Design the tube that holds the lower bearing of a robot track's pinion shaft. Heights are from the top of the 18 mm drive plate, whose 95 mm bore the tube hangs through.

- Bearing: 80 mm outside, 18 mm wide, between 137.5 and 155.5 mm down. It comes on the shaft from above and must float endwise.
- Above the plate: a riser with a 130 mm bore also centres the reducer, so your part must centre in the same bore. An 80 mm clamping ring turns inside it from 16 mm up.
- Below: the pinion's teeth start 175.5 mm down and the rack's top is at 176 mm. Its 52 mm hub reaches up to the bearing.
- Around: a guard allows a radius of 50 mm.

The bearing pushes sideways with up to 10 kN, and the pinion should move only a few hundredths of a millimetre. 60 a year.

Concentricity settles the process: turning from hollow bar, with the bearing's seat ground. C45 gives a firm seat.

The body is 94.96 mm outside, a close fit in the plate. It ends 158 mm down, which covers the bearing and stays 17.5 mm above the teeth. The seat is 80.02 mm, so the bearing can float. Above it the bore opens to 82 mm, and a bearing already on its shaft drops through freely before it meets the seat.

That leaves a wall of about 6.5 mm. The body has play in the plate, so the tube bends from its flange. With 10 kN acting 146.5 mm below the top of the plate, the stress is 1.47 kN m / 37,300 mm³ = 39 MPa, and the end moves about 0.05 mm: 0.03 mm in bending and 0.02 mm in shear, which counts in so short a tube. That is still a few hundredths.

The flange is 129.92 mm across and fits the riser's bore, which lines the tube up with the reducer. It is 14 mm thick and stays 2 mm below the clamping ring. Six 9 mm holes on a 112 mm circle take M8 screws, whose heads stand outside the ring.

The part in CadQuery (millimetres):

```python
"""Quill."""

import math
import cadquery as cq

CLEAR = {5: 5.5, 6: 6.6, 8: 9, 10: 11, 12: 13.5, 16: 17.5}
LEAD_IN = 0.5
SPIGOT = 130
FIT, FLANGE_FIT = 0.04, 0.08  # play of pilots and spigots, and of the quill's flange in the riser
QUILL_D, QUILL_FLANGE, QUILL_END, QUILL_CIRCLE, QUILL_SCREWS = 95, 14, -158, 112, 6
QUILL_BORE, QUILL_SEAT_TOP, SEAT_PLAY = 82, -82, 0.02
BEARING_OD = 80


def circle_of(diameter, count, start=0):
    angles = [math.radians(start + k * 360 / count) for k in range(count)]
    return [(diameter / 2 * math.cos(a), diameter / 2 * math.sin(a)) for a in angles]


def half_section(points):
    """A profile of (radius, height) points, to be revolved about z."""
    return cq.Workplane("XZ").polyline(points).close()


def quill_profile(stock=0.0):
    """Outside and inside, each from the bottom up, with stock left on the bearing's seat."""
    body, flange, seat, bore, c = (QUILL_D - FIT) / 2, (SPIGOT - FLANGE_FIT) / 2, (BEARING_OD + SEAT_PLAY) / 2 - stock, QUILL_BORE / 2, 1
    outside = [(body - c, QUILL_END), (body, QUILL_END + c), (body, 0), (flange - LEAD_IN, 0), (flange, LEAD_IN), (flange, QUILL_FLANGE - c), (flange - c, QUILL_FLANGE)]
    inside = [(seat + c + stock, QUILL_END), (seat, QUILL_END + c + stock), (seat, QUILL_SEAT_TOP - 4 * stock), (bore, QUILL_SEAT_TOP + 4 * c), (bore, QUILL_FLANGE - c), (bore + c, QUILL_FLANGE)]
    return outside, inside


outside, inside = quill_profile()
quill = (
    half_section(outside + inside[::-1])
    .revolve(360, (0, 0, 0), (0, 1, 0))
    .faces(">Z")
    .workplane(origin=(0, 0, 0))
    .pushPoints(circle_of(QUILL_CIRCLE, QUILL_SCREWS))
    .hole(CLEAR[8])
)

result = quill
```
